A small gearmotor lies on a robot's deck under a screwed-down plastic cover. This part fills the space between the two and presses the motor down, so that it neither turns, slides nor lifts.

The space is a recess in the cover's roof, 19 × 9 mm, with its long side along the motor. Its ceiling is 3.1 mm above the crown of a 16 mm round can, but cans come as small as 15.8 mm, which makes it 3.3 mm. Aim for about 60 N on the 16 mm can; the cover shouldn't carry much more for good. The motor's reaction torque is at most 46 N·mm, and side loads along its axis reach 3 N. The cover is lowered over the motor from above, and the part must not drop out meanwhile. Indoor use, 1,000 a year.

The can's diameter varies by 0.2 mm, so the part has to be soft: a hard pad would lose its whole force over that range. I use EPDM rubber of 40 Shore A, 4 mm thick. It is squeezed 0.9 mm by the largest can and still 0.7 mm by the smallest. The force on the large can is estimated at 60 N and has to be tested.

Rubber also grips. With friction of 0.8, 60 N holds 60 × 0.8 × 8 = 384 N·mm against the 46 asked, and 48 N along the axis against 3.

Squeezed rubber keeps its volume and must go somewhere, so the pad is 18 × 8 mm and leaves 0.5 mm free all round. It is cut with a steel-rule die from self-adhesive strip of stock thickness; the adhesive keeps it in the roof during assembly. The corners are rounded to 0.5 mm.

The part in OpenSCAD (millimetres):

```openscad
// Motor grip.

$fn = 96;

grip = [18, 8, 4];
grip_room = 0.5;

module motor_grip() {
    linear_extrude(grip.z)
        offset(r = grip_room)
            square([grip.x - 2 * grip_room, grip.y - 2 * grip_room], center = true);
}

motor_grip();
```
